Design the shaft of a 12 Nm servo motor that peaks at 36 Nm and runs to 4,000 r/min. All positions are from the mounting face, plus toward the output.

Output: 24 k6 from 0 to +50, key 8 x 7 x 36 centred at +24, M8 centre thread to DIN 332. A pulley puts 800 N radially at +24 and 300 N axially on the end.

Along the shaft sit:
- front bearing, bore 30, -14 to -30, which fixes the shaft both ways
- magnet core, bore 31.95, with a 4 mm plate at each end, -52 to -140 in all
- brake hub, bore 25.97, -173.4 to -193.4, with an 8 x 7 x 18 key, 24 Nm
- rear bearing, bore 20, -225 to -239
- encoder, an 8 mm 1:3 cone, 7.5 deep, in the rear end at -244, pulled in by an M4 screw

Core, hub and rear bearing go on from the rear. We need 4,000 a year.

Core, hub and rear bearing are fitted from the rear, so the diameters step down that way from a 36 mm collar: 32 for the core, 30, 26 for the hub, 20 for the bearing and 18 at the tail. Core and bearing pass freely to their seats; the hub is pressed along the 26 mm length up to its shoulder. The core is pressed on a straight knurl from -53 to -141, 32 mm over its 100 ridges, which grips the 31.95 mm bore by 0.05 mm. The ridges touch on about a tenth of the seat and so bite into the core, where a smooth seat would hold it by friction alone. The knurl stops 1 mm short of the collar, to leave room for the rolling wheel.

The collar stops the front bearing on one side and the core's plate on the other. A circlip groove at -14 holds the bearing's other side, and a second one holds the hub against its shoulder.

The worst place is the inner end of the output keyway. On a 20 mm core, 800 N at 18 mm gives 18 MPa in bending and 36 Nm gives 23 MPa in torsion, 44 MPa combined. Plain C45 is enough.

The shaft is turned between centres from both ends, and the bearing and output seats and the knurl's ridges are ground. Both keyways are 4 mm deep and lie in one line, so they can be milled in one setting. The rear end has the cone and a deep M4 thread.

The part in build123d (millimetres):

```python
"""Shaft."""

from math import hypot, radians, tan
from build123d import *

Z_REAR = -228
LEAD = 0.5  # lead-in chamfers
TAP_DRILL = {3: 2.5, 4: 3.3, 5: 4.2, 8: 6.8}
FRONT_BEARING, Z_FRONT_BEARING = (30, 62, 16), -14  # 6206, clearance C3 for its k6 seat and the warm shaft
Z_RETAINER = Z_FRONT_BEARING - FRONT_BEARING[2]
STACK_L = 80
Z_STACK = -56
Z_STACK_BACK = Z_STACK - STACK_L
SHAFT_D, SHAFT_L = 24, 50
KEY = (8, 7, 36)
KEY_AT = 24
KEYWAY_DEPTH = 4
END_TAP, END_DRILL, END_MOUTH, END_CONE = 19, 25, 8.4, 12.2  # DIN 332 DS M8
K6 = 0.01  # grip of a bearing's seat, on the diameter
COLLAR_D, CORE_SEAT_D, WAIST_D, HUB_SEAT_D, TAIL_D, Z_TAIL = 36, 32, 30, 26, 18, -244
FRONT_CLIP, HUB_CLIP = (28.6, 1.5, 37), (24.9, 1.2, 32)  # DIN 471: groove, thickness, outside
TAPER_D, TAPER_L, TAPER, TAIL_TAP, TAIL_DRILL = 8, 7.5, 1 / 3, 18, 22  # the encoder's 1:3 cone
PLATE_T = 4
REAR_BEARING = (20, 47, 14)  # 6204
KNURLS, KNURL_DEPTH, KNURL_GAP = 100, 0.45, 1  # the core seat's ridges, rolled and then ground to its diameter; the gap keeps the rolling wheel off the collar
BRAKE_SEAT = 1
BEARING_FACE = 3
Z_REAR_BEARING = Z_REAR + BEARING_FACE
BRAKE_H = 27
AIR_GAP = 0.2
ARMATURE_T = 5.6
Z_BRAKE = Z_REAR + BRAKE_SEAT
Z_POLES = Z_BRAKE + BRAKE_H
Z_DISC = Z_POLES + AIR_GAP + ARMATURE_T
HUB_L = 20
HUB_KEY = (8, 7, 18)
Z_BRAKE_HUB = Z_DISC + 0.8
DOWN = (Align.CENTER, Align.CENTER, Align.MAX)


def chamfered(points):
    """Corners (r, z); a third number breaks that corner."""
    out = []
    for k, (r, z, *size) in enumerate(points):
        for other in (points[k - 1], points[(k + 1) % len(points)]) if size else ():
            share = size[0] / hypot(other[0] - r, other[1] - z)
            out.append((r + (other[0] - r) * share, z + (other[1] - z) * share))
        out += [] if size else [(r, z)]
    return out


def section(points, rounded=False):
    """A half section to revolve about Z. A third number is a chamfer, or a radius if rounded."""
    with BuildSketch() as s:
        Polygon(*([p[:2] for p in points] if rounded else chamfered(points)), align=None)
        for r, z, radius in (p for p in points if rounded and len(p) == 3):
            fillet(s.vertices().sort_by_distance((r, z, 0))[0], radius)
    return Plane.XZ * s.sketch


def ring(inner_d, outer_d, z0, z1, edge=0):
    """The half section of a plain ring."""
    corner = (edge,) if edge else ()
    return section([(inner_d / 2, z0, *corner), (outer_d / 2, z0, *corner), (outer_d / 2, z1, *corner), (inner_d / 2, z1, *corner)])


def blind(d, depth, drill_d=None, drill_depth=None):
    """A hole from z = 0 downward that ends in the drill's point; with drill_d, a thread and its tap drill."""
    r, end = (drill_d or d) / 2, drill_depth or depth
    step = [(d / 2, -depth), (r, -depth)] if drill_d else []
    return revolve(section([(0, 0), (d / 2, 0), *step, (r, -end), (0, -end - r * tan(radians(20)))]), Axis.Z, mode=Mode.PRIVATE)


Z_COLLAR, Z_CORE_END, Z_HUB_SHOULDER = Z_STACK + PLATE_T, Z_STACK_BACK - PLATE_T - 1, Z_BRAKE_HUB + HUB_L
FRONT_SEAT_D, REAR_SEAT_D = FRONT_BEARING[0] + K6, REAR_BEARING[0] + K6
Z_REAR_SEAT_END = Z_REAR_BEARING - REAR_BEARING[2] - 1
SHAFT_FRONT = [(0, SHAFT_L), ((SHAFT_D + K6) / 2, SHAFT_L, 1), ((SHAFT_D + K6) / 2, 0), (FRONT_SEAT_D / 2, 0, 1), (FRONT_SEAT_D / 2, Z_RETAINER), (COLLAR_D / 2, Z_RETAINER, LEAD), (COLLAR_D / 2, Z_COLLAR + 5)]
SHAFT_REAR = [(0, Z_TAIL), (TAIL_D / 2, Z_TAIL, LEAD), (TAIL_D / 2, Z_REAR_SEAT_END), (REAR_SEAT_D / 2, Z_REAR_SEAT_END, LEAD), (REAR_SEAT_D / 2, Z_REAR_BEARING),
              (HUB_SEAT_D / 2, Z_REAR_BEARING, LEAD), (HUB_SEAT_D / 2, Z_HUB_SHOULDER), (WAIST_D / 2, Z_HUB_SHOULDER, LEAD), (WAIST_D / 2, Z_CORE_END - 4),
              (CORE_SEAT_D / 2, Z_CORE_END), (CORE_SEAT_D / 2, Z_COLLAR), (COLLAR_D / 2, Z_COLLAR, 0.3), (COLLAR_D / 2, Z_COLLAR + 5)]
CLIP_GROOVES = [(FRONT_CLIP[0], FRONT_SEAT_D, Z_FRONT_BEARING, Z_FRONT_BEARING + FRONT_CLIP[1] + 0.1), (HUB_CLIP[0], HUB_SEAT_D, Z_BRAKE_HUB - HUB_CLIP[1] - 0.1, Z_BRAKE_HUB)]
KEYWAYS = [(KEY, SHAFT_D, KEY_AT), (HUB_KEY, HUB_SEAT_D, Z_BRAKE_HUB + HUB_L / 2)]
END_CONE_L = (END_CONE - END_MOUTH) / 2 / tan(radians(30))
TAPER_END_R = (TAPER_D - TAPER * TAPER_L) / 2

with BuildPart() as p:
    revolve(section([*SHAFT_FRONT, *SHAFT_REAR[-2::-1]]), Axis.Z)
    for root_d, seat_d, z0, z1 in CLIP_GROOVES:
        revolve(ring(root_d, seat_d + 1, z0, z1), Axis.Z, mode=Mode.SUBTRACT)
    for (width, _, length), d, z in KEYWAYS:
        with BuildSketch(Plane.YZ.offset(d / 2 - KEYWAY_DEPTH)):
            with Locations((0, z)):
                SlotOverall(length, width, rotation=90)
        extrude(amount=KEYWAY_DEPTH + 1, mode=Mode.SUBTRACT)
    with Locations((0, 0, SHAFT_L)):
        add([blind(8, END_TAP, TAP_DRILL[8], END_DRILL), blind(END_MOUTH, 6)], mode=Mode.SUBTRACT)
        Cone(END_MOUTH / 2, END_CONE / 2, END_CONE_L, align=DOWN, mode=Mode.SUBTRACT)
    with Locations(Location((0, 0, Z_TAIL), (180, 0, 0))):
        add([blind(4, TAIL_TAP, TAP_DRILL[4], TAIL_DRILL), blind(5, TAPER_L + 1)], mode=Mode.SUBTRACT)
        Cone(TAPER_END_R, TAPER_D / 2, TAPER_L, align=DOWN, mode=Mode.SUBTRACT)
    with BuildSketch(Plane.XY.offset(Z_CORE_END - 4)):  # the knurl's grooves, of 90 degrees, run out on the lead-in cone
        with PolarLocations(CORE_SEAT_D / 2, KNURLS, 180 / KNURLS):
            Rectangle(KNURL_DEPTH * 2**0.5, KNURL_DEPTH * 2**0.5, rotation=45)
    extrude(amount=Z_COLLAR - KNURL_GAP - Z_CORE_END + 4, mode=Mode.SUBTRACT)

result = p.part
```
